The bed of a welding positioner stands on 14 feet, and each needs a lug that passes the bed's load to its levelling screws. Datum: the line through the two screws, and the middle between them.

- Two M30x2 levelling screws, 47 mm either side of the middle. Thin lock nuts, 46 mm across flats, tighten on the lug's top.
- The bed's box beam is 100 mm wide, and its corners are rounded to 15 mm. Its outer face is 67 mm behind the screw line, and its underside 45 mm above the floor.
- A 20 mm upright gusset stands on the lug's middle and joins it to the beam.
- A 15 mm foot plate lies on the floor below. Leave at least 8 mm for levelling down.

The worst load is 15 kN a foot, static. The hall has weld spatter and dust. We need 840 a year.

The lug is a short bracket between beam and screws, so a sawn piece of S235 flat bar is enough: 150 × 165 × 20 mm, with no cut contour.

It reaches 63 mm under the beam, which gives room for welds along the beam. The beam's flat underside begins behind its rounded corner, 82 mm from the screw line. If the gusset carried nothing, 15 kN at 82 mm would bend the 150 × 20 section there to 123 MPa, well under the yield of S235.

The 150 mm width follows from the nuts: their corners reach 73.6 mm from the middle. In front, 35 mm carries the nut's 26.6 mm.

The 20 mm thickness gives the M30x2 threads their length and leaves 10 mm over the foot plate. The holes are tapped after welding, so that heat does not pull the threads out of line.

The part in build123d (millimetres):

```python
"""Foot lug."""

from functools import cache
from build123d import *

UP = (0, 0, 1)
DOWN = (0, 0, -1)
THICK = 20


def on(z, points):
    return [(x, y, z) for x, y in points]


LUG_W, LUG_FRONT, LUG_BACK = 150, -35, 130
STUD_D = 30
STUDS = [(-47, 0), (47, 0)]


def facing(places, way=UP):
    """Places whose z axis points that way."""
    return [Location(Plane(at, z_dir=way)) for at in places]


def drill(places, d, depth, along=DOWN):
    with Locations(*facing(places, along)):
        Cylinder(d / 2, depth, align=(Align.CENTER, Align.CENTER, Align.MIN), mode=Mode.SUBTRACT)


def block(xs, ys, zs, mode=Mode.ADD):
    with Locations((sum(xs) / 2, sum(ys) / 2, sum(zs) / 2)):
        Box(*(abs(b - a) for a, b in (xs, ys, zs)), mode=mode)


@cache
def make_foot_lug():
    with BuildPart() as lug:
        block((-LUG_W / 2, LUG_W / 2), (LUG_FRONT, LUG_BACK), (0, THICK))
        drill(on(THICK, STUDS), STUD_D, THICK)  # M30x2
    return lug.part


result = make_foot_lug()
```
